Each end of the furnace has a removable cover, held by two pillars. This note is for the pillar.

Measure from the face of the steel pad it stands on. An M6 stud of A2-50 stainless rises 12 mm from the pad. The cover's inner face lies 146.2 mm out, and a 1 mm toothed washer goes at each end of the pillar to carry the earth connection; the outer one is 11 mm across. The cover is 1.21 mm sheet with an 8 mm hole. An M6 dome nut with 7.2 mm of thread closes it on a 1.6 mm washer.

The cover's own rim must locate it first, and that engages 11 mm before home. The surrounding band is 13.6 mm from the pillar's axis.

With the cover off, someone may lean on the outer end: allow 100 N downward. The air is dry, and the cover reaches about 90 °C. Yearly need: 240.

The pillar fills the 146.2 mm between pad and cover, less two 1 mm washers, so its body is 144.2 mm long. I saw it from 11.1 mm hexagon bar in 303 stainless and turn only the ends. The flats take a spanner, and the end face carries the whole 11 mm washer. 303 cuts well and needs no coating, which would break the earth path.

The inner end is tapped M6, 14 mm deep, so the pad's stud cannot bottom. The outer end is an M6 stud 10 mm long. It stands 9 mm past its washer, so it enters the cover's hole after the rim has engaged at 11 mm. About 6.2 mm of it reaches into the dome nut, short of the 7.2 mm limit. A relief at its root, 4.6 mm across and 1.6 mm wide, gives the thread a run-out.

Leaning stresses the pillar itself most at the drilled base: 100 N × 154 mm / 133 mm³ = 116 MPa, which this steel carries. The pad's stud works harder. The pillar tips about the edge of a flat, 5.56 mm from the axis, and pulls the stud with 15,400 N mm / 5.56 mm = 2.8 kN. On the thread's 20.1 mm² that is 138 MPa; A2-50 yields at 210 MPa, so the stud holds.

The model, in OpenSCAD:

```openscad
// Cover pillar. z = 0 is its inner end, which lies on the washer, 1 mm out from the pad's face.
// PLATE_X and CAP_X are measured from the middle of the furnace.

$fn = 96;

PLATE_X = 425;
PLATE_T = 1.21;
CAP_T = 1.21;
CAP_X = 577;
PILLAR_AF = 11.112;  // 7/16 inch bar
PILLAR_STUD = 10;
PILLAR_TIP = 0.6;
PILLAR_RELIEF = [4.6, 1.6];  // diameter, width
PILLAR_TAP = 14;
PILLAR_DRILL = 18;
PILLAR_PAD_T = 3.42;
M6 = 6;
PITCH_M6 = 1;
LOCK_M6 = 1;  // toothed washer as tightened: height
POST_X = PLATE_X + PLATE_T;
PILLAR_X = POST_X + PILLAR_PAD_T + LOCK_M6;
PILLAR_L = CAP_X - CAP_T - LOCK_M6 - PILLAR_X;

relief_d = PILLAR_RELIEF[0];
relief_w = PILLAR_RELIEF[1];
eps = 0.01;

// Threaded end with its relief groove and chamfered tip, standing on z = 0
module stud() {
    translate([0, 0, -eps])
        cylinder(d = relief_d, h = relief_w + 2 * eps);
    rotate_extrude()
        polygon([
            [0, relief_w],
            [M6 / 2, relief_w],
            [M6 / 2, PILLAR_STUD - PILLAR_TIP],
            [M6 / 2 - PILLAR_TIP, PILLAR_STUD],
            [0, PILLAR_STUD]
        ]);
}

difference() {
    union() {
        cylinder(r = PILLAR_AF / 2 / cos(30), h = PILLAR_L, $fn = 6);
        translate([0, 0, PILLAR_L])
            stud();
    }
    translate([0, 0, -eps]) {
        cylinder(d = M6, h = PILLAR_TAP + eps);
        cylinder(d = M6 - PITCH_M6, h = PILLAR_DRILL + eps);
    }
}
```
